Needed: the pressure tube of an air cylinder, in which a sealed piston slides 40 mm some ten times a minute. Distances are from either end face.

- The piston's seals and guide ring run in a 125 mm bore, greased, on dry filtered air.
- A cover spigot, 124.9 across and 10 long, enters each end. Its O-ring lies 3.35 to 7.5 in and stands 126.1 across before entry. The piston's lip seals stand 126.
- The covers' seats are 108 apart.
- Four tie rods, 12 across, pass outside at 77.8 from the axis and clamp the tube with up to 88 kN.
- Proof pressure is 15 bar.
- Switches outside must sense a magnet in the piston.
- Quantity: 12,000 a year.

The magnet rules out ordinary steel, so I use drawn 6063-T6 tube, sawn, faced and fine bored to 125. Hard anodising and polishing give the seals a surface that aluminium alone lacks.

An outside diameter of 132 leaves a 3.5 wall. Hoop stress at proof is 1.5 × 125 / 7 = 27 MPa, and the tie rods clear the tube by more than 5.

Each end opens to 127.2 over 3 mm. That is wider than the free O-ring and lip seals, so neither meets a sharp edge, and the taper ends before the O-ring's seat at 3.35. The end face is thinnest there: π/4 × (132² − 127.2²) = 977 mm². The 88 kN clamp loads it to 90 MPa, which the alloy carries. Both ends are the same, so the tube fits either way round.

CAD program (build123d, mm):

```python
"""Barrel."""

from build123d import *

BORE = 125
STROKE = 40
BARREL_D, BARREL_L = 132, 68 + STROKE
MOUTH_D, MOUTH_L = 127.2, 3  # leads the seals into the barrel


def turned(*outline):
    """A solid of revolution about z, from the corners (diameter, z) of its section."""
    with BuildPart() as solid:
        with BuildSketch(Plane.XZ):
            with BuildLine():
                Polyline([(d / 2, z) for d, z in outline], close=True)
            make_face()
        revolve(axis=Axis.Z)
    return solid.part


result = turned((MOUTH_D, 0), (BARREL_D, 0), (BARREL_D, BARREL_L), (MOUTH_D, BARREL_L), (BORE, BARREL_L - MOUTH_L), (BORE, MOUTH_L))
```
